- Closes a drone's battery case for good, over lithium cells.
- Datum: the case's rim, z 0, with z up.
- Case: moulded in PC-ABS V0. Its flat rim is 1.15 mm wide, and the outline is 39.4 x 120 mm with 2 mm corners.
- Cells: soft pouches, 35 mm wide, centred, with 0.7 mm free on each side, and with tops at z -2.8 when new. They may swell up to the rim. They are 72 mm long, and start 6.8 mm from the end of the case that slides in first.
- Above: the battery slides in lengthwise under two fixed keeper ribs at z 1.3. It needs at least 0.3 mm of play there.
- The joint must keep drizzle and dust out, hold through hard landings, and use no screws.
- 2,000 a year.

A joint that is tight, permanent and free of screws points to ultrasonic welding, and that wants the same plastic on both sides. So the lid is PC-ABS V0 too, which also answers for the cells.

A ridge runs all round the underside, over the middle of the case's rim. It is 0.5 wide at its root, 0.3 high and nearly sharp. The energy gathers in its crest, which melts first and spreads over the 1.15 mm rim.

The plate is 0.9 mm thick. After the weld its top stands 0.9 above the rim, which leaves 0.4 mm under the keepers. A 0.4 mm chamfer round the top helps it slide in beneath them.

Inside the ridge a lip 0.9 thick reaches down 1.1 mm. It centres the lid with 0.1 mm of play while it is welded. Beside the cells it would leave only 0.05 mm, which is too little: they can sit 0.7 mm off centre, and once they have swollen by 1.7 mm the lip's edge would press into a pouch. So the lip is cut away on both long sides, from 5.5 to 80.5 mm from the end that slides in first. The gap reaches 1.3 mm past the cells at that end and 1.7 mm at the other; what is left at the two ends still centres the lid. The mould parts at the face that carries the ridge, and the sprue is in the middle of the top.

The part in build123d (millimetres):

```python
"""Battery lid. As it lies on the case before welding, on its ridge; the weld lowers it by the ridge's height.

Here the case's rim is at z = 40.8, and the end that slides in first is at y = 3.5.
"""

from build123d import *

RIB = 0.9
CORNER_R = 2
PACK_HALF = 19.4
PACK_Y = (3.5, 123.5)
PACK_Z = (9, 40.8)
PACK_WALL = 1.15
LID_T = 0.9
LID_LIP, WELD_RIDGE = 1.1, (0.5, 0.3)  # width and height of the lid's energy director, which melts down in the weld
LIP_GAP = (5.5, 80.5)  # from the end that slides in first; the cells lie between


def oblong(x0, x1, y0, y1, z, r=0.0):
    """A level rectangle at height z, with corners of radius r."""
    with BuildSketch(Plane.XY.offset(z)) as sketch:
        with Locations(((x0 + x1) / 2, (y0 + y1) / 2)):
            if r:
                RectangleRounded(abs(x1 - x0), abs(y1 - y0), r)
            else:
                Rectangle(abs(x1 - x0), abs(y1 - y0))
    return sketch.sketch.face()


(y0, y1), (ridge_width, ridge), half = PACK_Y, WELD_RIDGE, PACK_HALF + 0.3
z = PACK_Z[1] + ridge
plan = lambda inset, level: oblong(inset - half, half - inset, y0 + inset, y1 - inset, level, max(CORNER_R - inset, 0.9))
with BuildPart() as lid:
    for way, mode in ((-1, Mode.ADD), (1, Mode.SUBTRACT)):
        loft([plan(PACK_WALL / 2 + way * 0.03, PACK_Z[1]), plan((PACK_WALL + way * ridge_width) / 2, z)], ruled=True, mode=mode)
    extrude(plan(0, z), LID_T)
    chamfer(lid.faces().sort_by(Axis.Z)[-1].edges(), 0.4)
    for inset, mode in ((PACK_WALL + 0.1, Mode.ADD), (PACK_WALL + 0.1 + RIB, Mode.SUBTRACT)):
        extrude(plan(inset, z), -LID_LIP, mode=mode)
    # The lip gives way to the cells, which may swell up to the rim
    extrude(oblong(PACK_WALL - half, half - PACK_WALL, y0 + LIP_GAP[0], y0 + LIP_GAP[1], z), -LID_LIP, mode=Mode.SUBTRACT)

result = lid.part
```
